Design the upper side member of a welded vehicle frame, one for each side, 120 a year. Measure along it from the vehicle's mid-length.

- Below: 40 mm square posts at −595, −140 and +595, all ending 708 mm above the floor.
- Above: feet of the load deck, on a plane at 748 mm. The worst one presses with 1.2 kN at +350.
- Inner side: 40 mm square cross ties butt on at −350, −140 and +350.
- Outer side: a skin panel lies flat against it and is held by M5 screws at −450, 0 and +450, 728 mm above the floor. The screws are put in from outside, with no access behind.

The end walls of the vehicle leave 1,330 mm of length. The frame is welded and then coated, and it stands in a dry machine hall.

Posts and ties are 40 mm square and the height between posts and deck feet is 40 mm, so a 40 × 40 tube meets every neighbour face to face and needs no packing. It is sawn from S235 hollow section with a 3 mm wall and welded in.

The longest span is 735 mm, from −140 to +595. With 1.2 kN at +350 the moment is 1,200 × 490 × 245 / 735 = 196 N m. The section modulus is about 4,800 mm³, so the stress is 41 MPa. The wall could be thinner for strength alone.

At 1,230 mm the rail runs to the outer faces of the end posts. Three 7 mm holes in the outer wall take M5 rivet nuts, since nobody can hold a nut inside. They lie at mid-height, where bending stress is lowest, and symmetrically about the middle, so one part turned round fits either side.

CAD program (FreeCAD, mm):

```python
"""Top rail. x runs along it from the vehicle's mid-length, z = 0 is the tube's middle, 728 mm above the floor, and -y is the outer side."""

import math

import FreeCAD as App
import Part
from FreeCAD import Vector

Y = Vector(0, 1, 0)
NUT_HOLE = {4: 6, 5: 7, 6: 9}
SHEET = 3
BODY_L = 1400
GROOVE_DEEP = 82
WALL, TUBE_R = 3, 5
TUBE = 40
FRAME_Y = BODY_L / 2 - GROOVE_DEEP - SHEET
RING_SCREWS_Y = (-450, 0, 450)


def holes(shape, points, way, d, depth):
    return shape.cut([Part.makeCylinder(d / 2, depth, p, way) for p in points])


def rounded_rectangle(w, h, r):
    y, z = w / 2, h / 2
    k = r * (1 - math.sqrt(0.5))  # from the sharp corner to the arc's middle, along y and z
    edges = [
        Part.LineSegment(Vector(0, -y + r, -z), Vector(0, y - r, -z)),
        Part.Arc(Vector(0, y - r, -z), Vector(0, y - k, -z + k), Vector(0, y, -z + r)),
        Part.LineSegment(Vector(0, y, -z + r), Vector(0, y, z - r)),
        Part.Arc(Vector(0, y, z - r), Vector(0, y - k, z - k), Vector(0, y - r, z)),
        Part.LineSegment(Vector(0, y - r, z), Vector(0, -y + r, z)),
        Part.Arc(Vector(0, -y + r, z), Vector(0, -y + k, z - k), Vector(0, -y, z - r)),
        Part.LineSegment(Vector(0, -y, z - r), Vector(0, -y, -z + r)),
        Part.Arc(Vector(0, -y, -z + r), Vector(0, -y + k, -z + k), Vector(0, -y + r, -z)),
    ]
    return Part.Face(Part.Wire([e.toShape() for e in edges]))


def box_tube(w, h):
    """Section of a steel hollow section that runs along x."""
    outer = rounded_rectangle(w, h, TUBE_R)
    inner = rounded_rectangle(w - 2 * WALL, h - 2 * WALL, TUBE_R - WALL)
    return outer.cut(inner).Faces[0]


section = box_tube(TUBE, TUBE).translated(Vector(-FRAME_Y, 0, 0))
rail = section.extrude(Vector(2 * FRAME_Y, 0, 0))
rail = holes(rail, [Vector(x, -TUBE / 2, 0) for x in RING_SCREWS_Y], Y, NUT_HOLE[5], WALL)

result = rail
Part.show(result)
```
